- The upright member of a welded pedestal that lifts a SCARA arm above a machine deck.
- Below: a foot plate 240 mm square. Above: a top plate 184 mm square. The gap between them is 202 mm, and both are centred on the column.
- The arm's M10 bolts pass through the top plate on a 144 mm square and stand 2 mm out below it. They must stay clear.
- Eight upright gussets, 4.8 mm thick, meet the column: two on each side, 38 mm left and right of the centre line.
- Loads: 29 kg of arm and payload, 76 N m of tilting moment in any direction, and 150 N m of peak drive torque about the vertical.
- Tilt may move the tool, 550 mm from the axis, by no more than 0.05 mm.
- Indoors, painted after welding. 25 a year.

Stiffness decides this part, not strength. Square tube is stiff in every direction, resists twist as a closed section, and gives the gussets flat faces to weld to. S235 welds easily, and a square saw cut at each end is all the machining it needs.

I choose 101.6 mm square with a 4.76 mm wall, I = 2.74 × 10⁶ mm⁴ with its rounded corners. Without any help from the gussets:

- Tilt: 76,000 × 202 / (210,000 × 2.74 × 10⁶) = 0.000027 rad, or 0.015 mm at 550 mm.
- Stress: 76,000 / 54,000 = 1.4 MPa.

A 60 × 3 mm tube would move the tool 0.11 mm, twice the limit.

The corner radius is 9.5 mm, so each face is flat to 41.3 mm from its middle. The gussets' outer faces reach 40.4 mm and just fit. The bolts, 72 mm from the centre lines, come down well outside the tube.

CAD program (build123d, mm):

```python
"""Pedestal column."""

from build123d import *

PLATE = 4.76
PITCH = {3: 0.5, 4: 0.7, 5: 0.8, 6: 1, 8: 1.25, 10: 1.5, 16: 2}  # ISO metric coarse
COLUMN = 101.6
COLUMN_H = 202


def drill(*tables):
    """Cuts rows of holes from the part being built. A blind thread has three pitches of core hole under it."""
    tools = []
    for h in tables:
        for p in h.at:
            plane = Plane(origin=p, z_dir=h.way)
            tools.append(Solid.make_cylinder(h.d / 2, h.depth, plane))
            if h.kind == "tap" and h.blind:
                tools.append(Solid.make_cylinder((h.d - PITCH[h.d]) / 2, h.depth + 3 * PITCH[h.d], plane))
            if h.kind != "tap" and h.blind:
                tools.append(Solid.make_cone(h.d / 2, 0, 0.3 * h.d, plane.offset(h.depth)))
            if h.sink:
                tools.append(Solid.make_cone(h.sink / 2, h.d / 2, (h.sink - h.d) / 2, plane))
    if tools:
        add(tools, mode=Mode.SUBTRACT)


def square_tube(size, wall, length, *holes):
    with BuildPart() as part:
        with BuildSketch():
            RectangleRounded(size, size, 2 * wall)
            RectangleRounded(size - 2 * wall, size - 2 * wall, wall, mode=Mode.SUBTRACT)
        extrude(amount=length)
        drill(*holes)
    return part.part


result = square_tube(COLUMN, PLATE, COLUMN_H)
```
